A driverless carrier has two hollow steel posts, and a sensor head is bolted on top of them. Each post needs an end that the head can be screwed to.

- Post: rectangular tube 127 × 63.5 outside, wall 6.35, outer corner radius 9.5, sawn square. Datum: the tube's axis.
- Head: two M10 screws from above, on the long centre line at ±35.5. They reach 14 below the head's underside. Once the head is on, nobody can get a spanner inside the tube.
- Cables come down from the head into the tube through a 32 mm hole on the axis.
- Another plate is welded to the post's side just below the top, so nothing may stand out past the tube's faces.
- Load: up to 1.6 kN upward from an actuator in the head.
- Damp, 2 to 8 °C.
- 90 a year.

Nobody can hold a nut inside the tube, so the threads must be in the cap itself. I make it from 12.7 mm S355 plate: that gives an M10 thread 1.27 diameters of engagement, and the screws reach right through it. At 1.6 kN each screw takes 0.8 kN, which is little for that thread.

The outline copies the tube, 127 × 63.5 with 9.5 corners. It sits on the sawn end, lines up by eye or with a straightedge, and leaves the post's faces free. It is welded round the edge. A square edge, flush with the tube, would give the weld no groove: its bead would stand out past the post's faces, and ground flush it would hold next to nothing. So the cap has a 4 × 45° bevel all round its lower edge. That still leaves 2.35 of the tube's wall under the cap; the weld fills the bevel and is ground flush.

The 32 mm cable hole leaves 14.5 of plate to each thread and almost 16 to the long edges (almost 12 at the underside, inside the bevel), so it does not weaken the cap where the screws pull. Everything but the bevel is flat, so the laser cuts the outline and the cable hole, and the two M10 holes are drilled and tapped. The bevel is milled or ground after that. The cap is coated together with the post after welding.

CAD program (build123d, mm):

```python
"""Post cap."""

from functools import cache
from build123d import *

T13 = 12.7


def grid(us, vs):
    return [(u, v) for u in us for v in vs]


def moved(points, at):
    return [(u + at[0], v + at[1]) for u, v in points]


POST_X = 127
POST_W = 63.5
POST_R = 9.5
HEAD_BOLTS, HEAD_WAY = grid([28, 99], [0]), 32
WELD_BEVEL = 4


def profile(points, on=Plane.XY):
    """A closed outline; a third number rounds that corner."""
    with BuildSketch(on, mode=Mode.PRIVATE) as sketch:
        with BuildLine():
            Polyline(*(p[:2] for p in points), close=True)
        make_face()
        for u, v, r in (p for p in points if len(p) > 2):
            fillet(sketch.vertices().sort_by_distance((u, v, 0))[0], r)
    return sketch.sketch


def rectangle(u0, u1, v0, v1, r=0):
    return [(u, v, r) if r else (u, v) for u, v in ((u0, v0), (u1, v0), (u1, v1), (u0, v1))]


def centred(width, height, r=0, at=(0, 0)):
    return rectangle(at[0] - width / 2, at[0] + width / 2, at[1] - height / 2, at[1] + height / 2, r)


def slab(points, z0, z1, on=Plane.XY, mode=Mode.ADD):
    extrude(profile(points, on.offset(z0)), z1 - z0, dir=on.z_dir, mode=mode)


def bosses(d, points, z0, z1, on=Plane.XY, mode=Mode.ADD):
    with Locations(*(on.location * Pos(u, v, (z0 + z1) / 2) for u, v in points)):
        Cylinder(d / 2, abs(z1 - z0), mode=mode)


def holes(d, points, z0, z1, on=Plane.XY):
    bosses(d, points, z0, z1, on, Mode.SUBTRACT)


CENTRE = [(0, 0)]


@cache
def make_post_cap():
    with BuildPart() as part:
        slab(centred(POST_X, POST_W, POST_R), 0, T13)
        chamfer(part.edges().group_by(Axis.Z)[0], WELD_BEVEL)  # the weld to the tube fills this and is ground flush
        holes(10, moved(HEAD_BOLTS, (-POST_X / 2, 0)), 0, T13)
        holes(HEAD_WAY, CENTRE, 0, T13)
    return part.part


result = make_post_cap()
```
